- This link joins the shoulder and elbow housings of a small robot arm; two pairs of wires pass through it.
- Datum: shoulder port's face z = 0, on the link's axis. The elbow port's face is at z = 129.65, looking back.
- Shoulder port: 77 H7 bore, 11.5 deep, 87.5 mm outside, necked to 84.6 over the last 10.5. Eight radial M4 × 10 countersunk screws at z = −5, tips 32.05 from the axis.
- Elbow port: 66 H7 bore, 9.5 deep, 74.5 outside, necked to 71.6 over the last 8.5. Eight radial M3 × 8 screws at z = 133.65, tips 27.55 from the axis.
- Both screw rings start at 22.5°. A 3 mm dowel at 180° fixes each angle, 3 mm inside the port.
- A cover ring sits on each port's neck. Its lip, 1.2 thick, stands just beyond the port's face, down to 84.6 and 71.6 mm.
- A 20 mm hose strap goes round the link at z = 73.
- Bending: 38 N m held, 128 N m in a hard stop.
- Indoors, splashes; 2,000 a year.

Strength hardly matters here. With 66 mm outside and 54 mm inside, 128 N m gives 8 MPa in the plain tube and under 10 MPa across the elbow end's threaded holes. The screws set the wall: the M3 tips reach 27.55 mm from the axis, so a 27 mm bore radius gives them 5.4 mm of thread and keeps them out of the wires' way.

I turn the link from seamless 6061-T6 tube and anodise it. Both spigots are 0.04 mm under their bores, with 0.5 mm lead-ins, so they slide in by hand.

Beyond each port's face the tube stays narrow for 1.5 mm, which clears the ring's 1.2 mm lip. It then steps out to the port's own diameter and flares down to 66 mm, over 16 mm at the shoulder and 5 mm at the elbow. The strap sits on the straight part between. The dowels are pressed into the spigots.

The model, in FreeCAD:

```python
"""Upper tube."""

import math
import FreeCAD as App
import Part
from FreeCAD import Vector

UPPER_ARM = 243.65
SHOULDER_OFFSET = 120
RUNNING_GAP = 0.5
COLLAR = 1
NECK_STEP = 1.7
SPIGOT_PLAY = 0.04
LEAD_IN = 0.5
SCREW_SINK = 0.25
SEAM_TAP = 6  # the tap runs this far past a screw's tip, right through the spigot
DOWEL_D, DOWEL_LENGTH, DOWEL_SEAT = 3, 6, 3.5
SEAM_DOWEL_Z = -3
PORT_STEP = 0.25  # the side port is this much slimmer than the barrel
UPPER_TUBE_D, UPPER_TUBE_BORE, UPPER_FLARES = 66, 54, (16, 5)
TUBE_RIM, TUBE_BEAD = 2, 1


def polar(radius, angle, z=0):
    return Vector(radius * math.cos(math.radians(angle)), radius * math.sin(math.radians(angle)), z)


class Size:
    """One size of joint. Its axis is z, with the output below; the side port looks along +x from the origin."""

    def __init__(self, d, end, neck, spigot, seam_screw, seam_screw_length, screws):
        self.neck = neck
        self.spigot = spigot
        self.seam_screw = seam_screw
        self.seam_screw_length = seam_screw_length
        self.screws = screws
        self.r = d / 2
        self.neck_r = self.r - NECK_STEP
        self.out = end + RUNNING_GAP + COLLAR


LARGE = Size(d=88, end=54.5, neck=10.5, spigot=77, seam_screw=4, seam_screw_length=10, screws=8)
MEDIUM = Size(d=75, end=43, neck=8.5, spigot=66, seam_screw=3, seam_screw_length=8, screws=8)
LARGE_PORT = SHOULDER_OFFSET - LARGE.out
MEDIUM_PORT = 50
UPPER_TUBE_LENGTH = UPPER_ARM - LARGE_PORT - MEDIUM_PORT
FLIP = App.Rotation(Vector(1, 0, 0), 180)


def section(*points):
    """Half section of a round piece. A point is (r, z), (r, z, chamfer) or (r, z, 0, fillet)."""
    corners = [Vector(p[0], 0, p[1]) for p in points]
    starts, ends, corner_edges = [], [], []
    for i, (r, z, *edge) in enumerate(points):
        corner = corners[i]
        back = (corners[i - 1] - corner).normalize()
        ahead = (corners[(i + 1) % len(corners)] - corner).normalize()
        start = end = corner
        corner_edge = None
        if len(edge) == 1:
            start, end = corner + back * edge[0], corner + ahead * edge[0]
            corner_edge = Part.LineSegment(start, end).toShape()
        elif edge:
            radius = edge[1]
            half = back.getAngle(ahead) / 2
            reach = radius / math.tan(half)
            start, end = corner + back * reach, corner + ahead * reach
            middle = corner + (back + ahead).normalize() * (radius / math.sin(half) - radius)
            corner_edge = Part.Arc(start, middle, end).toShape()
        starts.append(start)
        ends.append(end)
        corner_edges.append(corner_edge)

    edges = []
    for i, corner_edge in enumerate(corner_edges):
        if corner_edge:
            edges.append(corner_edge)
        edges.append(Part.LineSegment(ends[i], starts[(i + 1) % len(starts)]).toShape())
    return Part.Face(Part.Wire(edges))


def screw_angles(j):
    return [(k + 0.5) * 360 / j.screws for k in range(j.screws)]


def radial(radius, angle, z):
    """A place on a round wall, with z pointing out of it."""
    return App.Placement(polar(radius, angle, z), App.Rotation(Vector(0, 0, 1), polar(1, angle)))


def seam_screws(j):
    """The screw heads of a seam. A seam's origin is the middle of the port's face, and its z points out of the port."""
    return [radial(j.neck_r - SCREW_SINK, a, 0.25 - j.neck / 2) for a in screw_angles(j)]


def seam_dowel(j):
    """The dowel stands out of the spigot, at 180 degrees"""
    return radial(j.spigot / 2 - DOWEL_SEAT, 180, SEAM_DOWEL_Z)


def spigot_cuts(j):
    depth = j.seam_screw_length + SEAM_TAP
    thread = Part.makeCylinder(j.seam_screw / 2, depth, Vector(0, 0, -depth))
    seat = Part.makeCylinder(DOWEL_D / 2, DOWEL_LENGTH)
    return [seat.transformed(seam_dowel(j).toMatrix()),
            *[thread.transformed(place.toMatrix()) for place in seam_screws(j)]]


def tube_section(low, high, length, d, bore, flares):
    """A tube that flares to a spigot at each end; z = 0 and z = length are the faces of the two ports."""
    def end(j, flare):
        spigot, rim, step = (j.spigot - SPIGOT_PLAY) / 2, j.r - PORT_STEP, COLLAR + RUNNING_GAP
        return [(bore / 2, -j.neck, LEAD_IN), (spigot, -j.neck, LEAD_IN), (spigot, 0), (j.neck_r - 0.1, 0), (j.neck_r - 0.1, step),
                (rim, step, 0, TUBE_BEAD), (rim, step + TUBE_RIM), (d / 2, step + TUBE_RIM + flare, 0, 6)]
    return section(*end(low, flares[0]), *[(r, length - z, *edge) for r, z, *edge in reversed(end(high, flares[1]))])


UPPER_TUBE = (LARGE, MEDIUM, UPPER_TUBE_LENGTH, UPPER_TUBE_D, UPPER_TUBE_BORE, UPPER_FLARES)


def make_tube(low, high, length, *shape):
    tube = tube_section(low, high, length, *shape).revolve(Vector(0, 0, 0), Vector(0, 0, 1), 360)
    high_port = App.Placement(Vector(0, 0, length), FLIP)
    cuts = spigot_cuts(low) + [c.transformed(high_port.toMatrix()) for c in spigot_cuts(high)]
    return tube.cut(cuts)


result = make_tube(*UPPER_TUBE)
Part.show(result)
```
